This plate is one flank of a tethered underwater vehicle for sea water to 300 m; it ties the decks together, guards a fairing that reaches ±314 mm fore and aft and 280 mm up, with ends that lean in by 3° from 160 mm up and are rounded 84 mm at the top, and lets out the jets of 104 mm propeller ducts centred 85 mm up. Measured from the middle of its lower edge, fore negative, it takes M6 screws into a deck's edge at ±95 and ±285, 152.5 up; M6 screws into three crossbars at −152, 110 and 255, 7.5 up; two 4.2 mm tapping screws for a thruster at ±72, 218 up; and an M5 screw from below at −247, in mid-thickness. Lifted by its top edge it carries half of the 24 kg hung below, the thruster pushes 52 N up or down 67 mm inboard, users will bolt accessories along it, and 24 are needed a year.

The plate must be stiff, open to the jets and no burden in water. HDPE floats slightly and doesn't corrode; 12 mm sheet leaves 3.5 mm each side of the M5 thread in its edge. Routing cuts outline and windows in one job, with no tooling for 24 a year.

The outline is 650 × 288 mm, just past the fairing's ends and top, and its outer edges are rounded 3 mm for hands. The outline's upper corners lie at ±262 mm, which puts the slanted edges 4 mm past the fairing's rounds; at ±248 mm the rounds would stand 1 mm proud of the plate. One long window from 20 to 134 mm up, higher in the middle, lets out the jets but for their top 3 mm. Above it a 42 mm belt takes the deck's screws, and upright webs lead from it to the thruster's holes.

The M5 screw and the rear crossbar sit close to the end posts, so most of the hung load goes into these and not into the middle of the 20 mm bottom rail. The crossbar holes are 9 mm, for metal sleeves that keep the M6 screws tight, since HDPE creeps. Nineteen 7 mm holes at 22 mm pitch along the top take accessories.

CAD program (CadQuery, mm):

```python
"""Side plate, drawn flat: x runs aft and y up from the middle of the lower edge, z through the thickness."""

from math import sin, tan
import cadquery as cq

PLATE = 12
PLATE_EDGE = 3
FRAME_H = 288
FRAME_END = 325
SHELF_H, SHELF_T = 160, 15                   # top of the upper deck over the plate's lower edge, and that deck's thickness
SHELF_SCREWS = (-285, -95, 95, 285)
BAR_Y = (-152, 110, 255)
BAR_H = 15
RAIL_HOLE, RAIL_PITCH = 7, 22
LIMITER_D = 9
HANGER_Y = -247
BRACKET_SCREW_Y = 72
BRACKET_SCREW_H = 218
PITCH = {5: 0.8}
CLEAR = {4: 4.5, 6: 6.6}


def outline(points):
    """A closed outline through corners (u, v, r), each rounded to radius r."""
    sketch = cq.Workplane("XY")
    for i, (u, v, r) in enumerate(points):
        p = cq.Vector(u, v)
        a = (cq.Vector(*points[i - 1][:2]) - p).normalized()
        b = (cq.Vector(*points[(i + 1) % len(points)][:2]) - p).normalized()
        half = a.getAngle(b) / 2
        back = r / tan(half)
        start, end = p + a * back, p + b * back
        middle = p + (a + b).normalized() * (r / sin(half) - r)
        sketch = sketch.lineTo(start.x, start.y) if i else sketch.moveTo(start.x, start.y)
        sketch = sketch.threePointArc((middle.x, middle.y), (end.x, end.y))
    return sketch.close()


def both_ends(half):
    return half + [(-u, *rest) for u, *rest in reversed(half)]


plate = (
    outline(both_ends([(290, 0, 10), (FRAME_END, 95, 200), (FRAME_END, 222, 80), (262, FRAME_H, 80)]))  # the slants lie 4 past the fairing's rounds
    .extrude(PLATE)
    .faces("|Z").edges().fillet(PLATE_EDGE)
)
plate = plate.cut(outline(both_ends([(266, 20, 12), (294, 100, 80), (294, 134, 10), (58, 134, 8), (58, 182, 8)])).extrude(PLATE))
plate = plate.cut(outline([(-58, 214, 8), (58, 214, 8), (58, 258, 8), (-58, 258, 8)]).extrude(PLATE))
for way in (-1, 1):
    plate = plate.cut(
        outline([(way * 92, 176, 8), (way * 286, 176, 8), (way * 282, 218, 40), (way * 232, 255, 40), (way * 92, 255, 8)]).extrude(PLATE)
    )

plate = (
    plate.faces(">Z").workplane(origin=(0, 0, PLATE))
    .pushPoints([(y, SHELF_H - SHELF_T / 2) for y in SHELF_SCREWS]).hole(CLEAR[6])
    .pushPoints([(y, BAR_H / 2) for y in BAR_Y]).hole(LIMITER_D)
    .pushPoints([(way * BRACKET_SCREW_Y, BRACKET_SCREW_H) for way in (-1, 1)]).hole(CLEAR[4])
    .pushPoints([(k * RAIL_PITCH, FRAME_H - 14) for k in range(-9, 10)]).hole(RAIL_HOLE)
)

# M5 tapped hole in the lower edge, with the tap drill's run-out and point
tap, tap_depth = 5, 16.3
r = (tap - PITCH[tap]) / 2
depth = tap_depth + 1.6 * PITCH[tap]
hanger_hole = (
    cq.Workplane("XY", origin=(HANGER_Y, 0, PLATE / 2))
    .polyline([(0, 0), (tap / 2, 0), (tap / 2, tap_depth), (r, tap_depth), (r, depth), (0, depth + 0.6 * r)])
    .close()
    .revolve(360, (0, 0, 0), (0, 1, 0))
)

result = plate.cut(hanger_hole)
```
